A cutting gantry's welded cross beam needs a front wall to which two linear guides are screwed. The guides run level, 160 mm apart; the line midway between them is the datum. Each is held by 37 M8 screws at 80 mm pitch, and the rows are centred 90 mm to one side of the beam's middle. Pads 5.5 mm thick lie between guide and wall, and the screws reach 10.5 mm beyond the pads. The beam spans 3,300 mm between its supports, and its end plates stand 3,444 mm apart. A 70 kg carriage runs along it and should sag the wall by less than 0.3 mm. Parts of the carriage pass over the beam 140 mm above the datum. Sparks hit this face. 60 a year.

The wall has two jobs: it holds 74 screws, and it is the beam's front web. A laser-cut S235 plate, 3,444 x 270 x 10 mm, does both.

The thickness comes from the screws. Ten millimetres gives each M8 a thread 1.25 diameters long, with no nuts inside a closed box.

The height comes from the carriage. The plate extends 135 mm either side of the datum, which leaves 5 mm under the parts that pass over it. Standing on edge it is stiff even before the rest of the box helps: I = 10 x 270³ / 12 = 16.4 million mm⁴, and 690 N at mid-span sags it 690 x 3,300³ / (48 x 210,000 x 16.4 million) = 0.15 mm.

The threads are cut after welding, through the ground pads, because weld shrinkage would spoil a pitch cut beforehand over 2.9 m. The face has no other openings, so sparks find no way in.

The model, in FreeCAD:

```python
"""Beam front. The origin is on its lower front edge at the beam's middle; the datum midway between the guides lies at z = 135."""

import FreeCAD as App
import Part
from FreeCAD import Vector

BACK = Vector(-1, 0, 0)


def grid(xs, ys, zs):
    """Every point with these coordinates; a plain number stands for itself."""
    xs, ys, zs = [[v] if isinstance(v, (int, float)) else v for v in (xs, ys, zs)]
    return [Vector(x, y, z) for x in xs for y in ys for z in zs]


def both(half, middle=0):
    return (middle - half, middle + half)


def row(count, pitch, middle=0):
    return [middle + (k - (count - 1) / 2) * pitch for k in range(count)]


GAUGE = 3300
TRUCK_W = 160
BEAM_H = 270
BEAM_FRONT_T = 10
BEAM_T = 8
MID = GAUGE / 2
BEAM_L = GAUGE + TRUCK_W - 2 * BEAM_T
GUIDE_Y = 1740
GUIDE_GAP = 160
GUIDE_HOLES = row(37, 80)


def block(xs, ys, zs):
    """A box between three pairs of limits."""
    size = [abs(b - a) for a, b in (xs, ys, zs)]
    return Part.makeBox(*size, Vector(min(xs), min(ys), min(zs)))


def boss(d, points, way, length):
    """A cylinder from each point along way."""
    return [Part.makeCylinder(d / 2, length, p, way) for p in points]


def drill(shape, d, points, way, depth):
    return shape.cut(boss(d, points, way, depth))


front = block((-BEAM_FRONT_T, 0), both(BEAM_L / 2), (0, BEAM_H))
front = drill(front, 8, grid(0, [GUIDE_Y - MID + y for y in GUIDE_HOLES], both(GUIDE_GAP / 2, BEAM_H / 2)), BACK, BEAM_FRONT_T)

result = front
Part.show(result)
```
